Each front caster of our 20 kg robotic mower has a wheel 100 mm across and 46 wide with a soft TPU tread, 43 wide. Please design the hard core inside it. Datum: the tread's middle, z along the axle, positive outward.

Two sealed bearings, 6001 2RS (28 x 8), sit at z = −15 to −7 and 5 to 13; a spacer between their inner rings keeps them 12 apart. The supporting arm passes on the negative side, at z = −29. On the other side a round cap, 49.5 across, closes the hub. It rests at z = 17 and has three snap hooks, 6 wide, at 30, 150 and 270 degrees, which catch at z = 13.9.

Static load is about 30 N. Side knocks reach 300 N at the tread. The wheel rolls at about 150 rpm in wet grass and grit. 80,000 a year.

Wet grass and light loads suit polypropylene: it takes up almost no water and is tough and cheap. TPU does not bond to it, so the core is crowned, 87 mm across in the middle and less at both edges, and the tread locks round it.

A side knock of 300 N at 50 mm radius tips the hub on bearings whose middles are 20 mm apart: 300 x 50 / 20 = 750 N each, or 750 / (28 x 8) = 3.3 MPa on the seats. So a plain moulded seat will do. The seats are about 0.2 mm tight, with a lead-in, and a shoulder 12 mm long between them sets the outer rings to the same distance as the spacer.

Hub and barrel stay thin, with a hollow open toward the arm and six ribs across it. The hub has 3.2 to 3.6 mm round the bearings and 4.7 at the shoulder; the barrel has 4.1 to 4.7 mm, and thins to 1.4 at its open edge. On the outer side a recess takes the cap. Its 3 mm floor has three slots, under whose edges the hooks catch. Wet and grit can pass these slots and the open hollow, so the bearings rely on their own seals. Three shallow dimples mark the outer face.

The model, in CadQuery:

```python
"""Caster core."""

import math
import cadquery as cq

DRAFT = math.tan(math.radians(1))
CASTER_W = 48  # twice the height of the outer face; the inner face lies 2 mm nearer the middle
CASTER_DIMPLES, CASTER_DIMPLE_D = (32, 3, 90), 9  # round the cap: radius, count, start
CASTER_BEARING = (12, 28, 8)  # 6001


def turned(profile):
    """A solid of revolution through (radius, height)."""
    return cq.Workplane("XZ").polyline(profile).close().revolve(360, (0, 0, 0), (0, 1, 0))


CASTER_CORE_R = 43.5
CASTER_SEAT = (-15, 13)
CAP_R = 25
CAP_HOOK_W = 6


def hook_sectors(width):
    return cq.Workplane("XY").polarArray(25, 30, 360, 3).rect(30, width).extrude(30)


def caster_core_form():
    half = CASTER_W / 2
    return turned([(0, 2 - half), (CASTER_CORE_R - 3, 2 - half), (CASTER_CORE_R - 0.4, -15), (CASTER_CORE_R, 0), (CASTER_CORE_R - 0.4, 15),
                   (CASTER_CORE_R - 3.5, half - 2.5), (CAP_R + 3, half), (0, half)])


def make_caster_core():
    half, (inner, outer) = CASTER_W / 2, CASTER_SEAT
    radius, count, start = CASTER_DIMPLES
    dimples = (
        cq.Workplane("XY", origin=(0, 0, half - 2))
        .polarArray(radius, start, 360, count)
        .circle(CASTER_DIMPLE_D / 2)
        .extrude(3, taper=-1)
    )
    core = caster_core_form().cut(dimples)

    # the hollow toward the arm, the hub with two seats for 6001 bearings, and six ribs
    r = CASTER_BEARING[1] / 2
    hollow = turned([(r + 3, -half), (CASTER_CORE_R - 4.4, -half), (CASTER_CORE_R - 4.9, 15), (CASTER_CORE_R - 6.5, half - 5), (CAP_R + 2.8, half - 3.2),
                     (CAP_R + 2.6, outer + 1), (r + 3.6, outer + 1)])
    length, thick = 40 - (r + 2), 1.6
    spread = 2 * (half - inner) * DRAFT * 0.6
    rib = (
        cq.Workplane("XY", origin=(r + 2 + length / 2, 0, inner))
        .rect(length, thick)
        .workplane(offset=half - inner)
        .rect(length + spread, thick + spread)
        .loft(ruled=True)
    )
    for k in range(6):
        hollow = hollow.cut(rib.rotate((0, 0, 0), (0, 0, 1), 60 * k))
    core = core.cut(hollow)

    grip, mouth = r - 0.13, r - 0.06  # 0.2 tight, with half a degree of draft
    core = core.cut(turned([(0, -half), (r + 4, -half), (r + 4, inner), (r + 0.5, inner), (mouth, inner + 0.5), (grip, inner + 8), (r - 1.4, inner + 8), (r - 1.2, outer - 8),
                            (grip, outer - 8), (mouth, outer - 0.5), (r + 0.4, outer + 4), (CAP_R, outer + 4), (CAP_R + 0.2, half + 1), (0, half + 1)]))
    hooks = turned([(CAP_R - 3, outer), (CAP_R, outer), (CAP_R, outer + 4), (CAP_R - 0.5, outer + 5), (CAP_R - 3, outer + 5)])
    return core.cut(hooks.intersect(hook_sectors(CAP_HOOK_W + 1)))


result = make_caster_core()
```
